An upright panel with electrical equipment, about 30 kg in all, stands on its own foot inside a machine base. It slides in from the front under two steel tubes, with 8 mm of air above it. Design the piece that then ties its top edge to one tube; two are used per machine, 24 a year.

Datum: the tube's underside, in the plane of the panel's front face.
- The tube has an M6 thread in its underside, 35 mm in front of the datum.
- The panel has an M5 rivet nut 32 mm below the datum. Its head stands 0.6 mm proud of the panel.
- The panel's height may be off by a few millimetres.

In transport, allow 1 g forward. Half of that acts at the top, so each piece takes about 75 N. The space is dry and closed, and everything is reached from the front.

Two faces at right angles have to be joined, and one of them varies in height. A folded angle does this with one bend. It is laser cut from 3 mm galvanised sheet, which needs no paint in a dry cabinet.

The upper leg reaches 50 mm forward and has a 6.6 mm hole for the tube's M6 thread. The lower leg hangs 48 mm down and stands 0.6 mm off the panel, so it bears on the rivet nut's head. Its slot is 5.5 mm wide and lets the M5 screw sit 4 mm higher or lower.

At 30 mm wide, the weakest section runs through the upper hole: 75 N x 30.5 mm over (30 - 6.6) x 3²/6 = 35 mm³ gives about 65 MPa, well within this steel.

CAD program (CadQuery, mm):

```python
"""Rack clip."""

import cadquery as cq


def both(half, middle=0):
    return middle - half, middle + half


def row(count, pitch, middle=0):
    return [middle + (k - (count - 1) / 2) * pitch for k in range(count)]


CLEAR = {3: 3.4, 4: 4.5, 5: 5.5, 6: 6.6, 8: 9, 10: 11, 16: 17.5}
BASE_D = 2300  # depth of the machine base
TUBE = 80
FRAME_Z = (120, 740)
POST_Y = row(3, (BASE_D - TUBE) / 2, BASE_D / 2)
FRAME_MID = sum(FRAME_Z) / 2
BAY_Y = both((POST_Y[1] - POST_Y[0]) / 2, BASE_D / 2)
SIDE_HOLES = (-400, -150, 150, 400)
RACK = (650, 480, FRAME_MID)
RACK_T = 3
CLIP_W, CLIP_L, CLIP_H, CLIP_DROP, CLIP_SLOT = 30, 50, 48, 32, 4
RIVET_NUT_HEAD = 0.6

CLIP_FACE, CLIP_HOLE = -RIVET_NUT_HEAD - RACK_T, (0, BAY_Y[0] + SIDE_HOLES[1] - RACK[1], 0)


def make_rack_clip():
    t = RACK_T
    clip = (
        cq.Workplane("YZ")
        .polyline([
            (-CLIP_L, 0),
            (CLIP_FACE + t, 0),
            (CLIP_FACE + t, -CLIP_H),
            (CLIP_FACE, -CLIP_H),
            (CLIP_FACE, -t),
            (-CLIP_L, -t),
        ])
        .close()
        .extrude(CLIP_W / 2, both=True)
    )
    clip = clip.edges(cq.selectors.NearestToPointSelector((0, CLIP_FACE, -t))).fillet(t)
    clip = clip.faces(">Z").edges(">Y").fillet(2 * t)

    hole = cq.Workplane("XY", origin=CLIP_HOLE).circle(CLEAR[6] / 2).extrude(-t)
    slot = (
        cq.Workplane("XZ", origin=(0, 0, -CLIP_DROP))
        .slot2D(2 * CLIP_SLOT + CLEAR[5], CLEAR[5], 90)
        .extrude(-CLIP_FACE)
    )
    return clip.cut(hole).cut(slot)


result = make_rack_clip()
```
